Design the gripping jaw of the rear chuck on a laser tube cutter. Four stand at 90 degrees round the tube. Opposite jaws move together, and the two pairs move independently. They push, pull and turn steel tubes of 20 to 220 mm.

- Datum: the chuck's axis and the front face of its keepers.
- Each jaw sits on a slide 24 mm wide, whose seat lies 1 mm ahead of that face. With the slide fully in, its two M8 threads stand 55.5 and 86.5 mm from the axis, and the gripping face must stand at 8.5 mm. The slide then travels 104.5 mm outward.
- Grip: 1,560 N a jaw at 6 bar. Feeding a 150 kg tube at 0.8 g pulls 1,180 N along the axis, shared by four jaws.
- Tube ends enter from the front and may be off centre.
- Room: a cover wall 72 mm ahead of the keepers, and a cover roof 218 mm from the axis.

Expect metal dust and two shifts a day. We need 800 a year.

The jaw has to reach a 20 mm tube between three others, and hold it against the feed.

- **Shape:** an L, 24 mm wide like its slide. The nose ends 60 mm ahead of the keepers, 12 mm short of the cover wall.
- **Bevels:** 5 x 5 mm comes off both edges of the gripping face, which leaves a 14 mm flat. Square 24 mm noses would collide at 24 mm across; these close to 17 mm with about 2 mm between neighbours.
- **Grip:** fourteen grooves 0.6 mm deep, 3 mm apart, run across the tube's axis, because the feed pulls along it. Their 2 mm root radius avoids sharp corners that could crack in the quench.
- **Lead-in:** 6 mm deep at 30 degrees, for tubes that arrive off centre.
- **Fixing:** two M8 screws, their heads 2 mm below the surface.

It is milled from 42CrMo4, lying on its side so that one set-up cuts the whole outline. The nose is induction hardened against wear, while the shank stays tough.

CAD program (CadQuery, mm):

```python
"""Rear jaw. x runs outward from its gripping face, not from the chuck's axis; z runs forward from the keepers' front face."""

import math
import cadquery as cq


def row(count, pitch, middle=0):
    return [middle + pitch * (k - (count - 1) / 2) for k in range(count)]


ST = 4.8
CLEARANCE = {4: 4.5, ST: 5.5, 5: 5.5, 6: 6.6, 8: 9, 10: 11, 12: 13.5, 16: 17.5}
COUNTERBORE = {4: 8, ST: 10, 5: 10, 6: 11, 8: 14, 10: 18, 12: 20}
JAW_SEAT = 1
JAW_SHANK = 28
REAR_NECK = 24
REAR_SLIDE_X = (17, 91)
REAR_JAW_H = 60
JAW_NOSE = 5
JAW_LEAD = (6, 30)
SERRATIONS, SERRATION, SERRATION_R = row(14, 3, 28), 0.6, 2  # the grooves meet in sharp crests
REAR_JAW_SCREW, REAR_JAW_SCREW_X, REAR_JAW_SCREW_Z = 8, (47, 78), 18


def rear_jaw_blank():
    lead, angle = JAW_LEAD
    tip = [(22, REAR_JAW_H), (lead, REAR_JAW_H), (0, REAR_JAW_H - lead / math.tan(math.radians(angle)))]
    return (
        cq.Workplane("XZ")
        .polyline([(0, JAW_SEAT), (REAR_SLIDE_X[1], JAW_SEAT), (REAR_SLIDE_X[1], JAW_SHANK), (32, JAW_SHANK), *tip])
        .close()
        .extrude(REAR_NECK / 2, both=True)
        .edges(cq.selectors.NearestToPointSelector((32, 0, JAW_SHANK)))
        .fillet(7)
    )


# bevels, so that four jaws close on the least tube
bevels = (
    cq.Workplane("XY")
    .pushPoints([(0, -REAR_NECK / 2), (0, REAR_NECK / 2)])
    .polygon(4, 2 * JAW_NOSE)
    .extrude(REAR_JAW_H)
)
jaw = rear_jaw_blank().cut(bevels)

for z in SERRATIONS:  # round roots, for the quench
    groove = (
        cq.Workplane("XZ")
        .center(SERRATION - SERRATION_R, z)
        .circle(SERRATION_R)
        .extrude(REAR_NECK / 2, both=True)
    )
    jaw = jaw.cut(groove)

# Clearance holes with counterbores
jaw = (
    jaw.copyWorkplane(cq.Workplane("XY", origin=(0, 0, JAW_SHANK)))
    .pushPoints([(x, 0) for x in REAR_JAW_SCREW_X])
    .cboreHole(CLEARANCE[REAR_JAW_SCREW], COUNTERBORE[REAR_JAW_SCREW], JAW_SHANK - REAR_JAW_SCREW_Z)
)

result = jaw
```
